Extension springs hold the rods of a fast robot on their balls, and with every stroke their coils tend to ring. We need something that damps them, for 480 springs a year.

The spring is 12 mm outside, with 25 coils of 1.6 mm wire and half hooks as wide as the coils. It measures 60 mm between the insides of its hooks when slack and 72.5 when fitted. The hooks must stay free in both states, since a fitter drops them over two cross-bars, each 4.5 mm thick along the spring, whose facing sides are 63 mm apart. It has to go on before the spring is hooked in and then stay put by itself, at accelerations up to 15 g. Nothing else is near the spring. Indoors, dry, with years of small movements. Keep it cheap; it gets replaced along with the spring.

A length of rubber tube does it. EPDM has damping of its own, and buying tube and cutting it to length needs no mould.

The bore is 11.7 on a 12 mm spring, so the rubber grips the coils. That grip holds the sleeve in place and takes the energy out when the coils move against each other. With 18 mm outside, the wall is a little over 3 mm.

The length is settled by the hooks. At 40 mm, the length of the slack coils, the sleeve stays 10 mm short of either hook's inside when the spring is slack, and about 16 mm when it is fitted. Between the cross-bars it has 11.5 mm free at each end, so it doesn't rub there. A 54 mm sleeve would still end 3 mm short of the slack hook's inside, but that is too little: the tip of a half hook lies 4.4 mm back from its inside, so the rubber would cover it by 1.4 mm and the cross-bar couldn't get in. The 40 mm sleeve, pushed on until it is flush with the slack coils at both ends, leaves 5.6 mm between tip and rubber for the 4.5 mm bar, and still grips about three quarters of the stretched coils. The ends are cut square, and the sleeve can go on either way round.

CAD program (CadQuery, mm):

```python
"""Spring sleeve. Rubber tube, pushed over the spring before it is hooked in: it damps the coils."""

import cadquery as cq

SPRING_D = 12
SLEEVE_D, SLEEVE_BORE, SLEEVE_L = 18, SPRING_D - 0.3, 40  # the bore grips the coils; no longer than they are when slack, so that the hooks stay open

result = cq.Workplane("XY").circle(SLEEVE_D / 2).circle(SLEEVE_BORE / 2).extrude(SLEEVE_L)
```
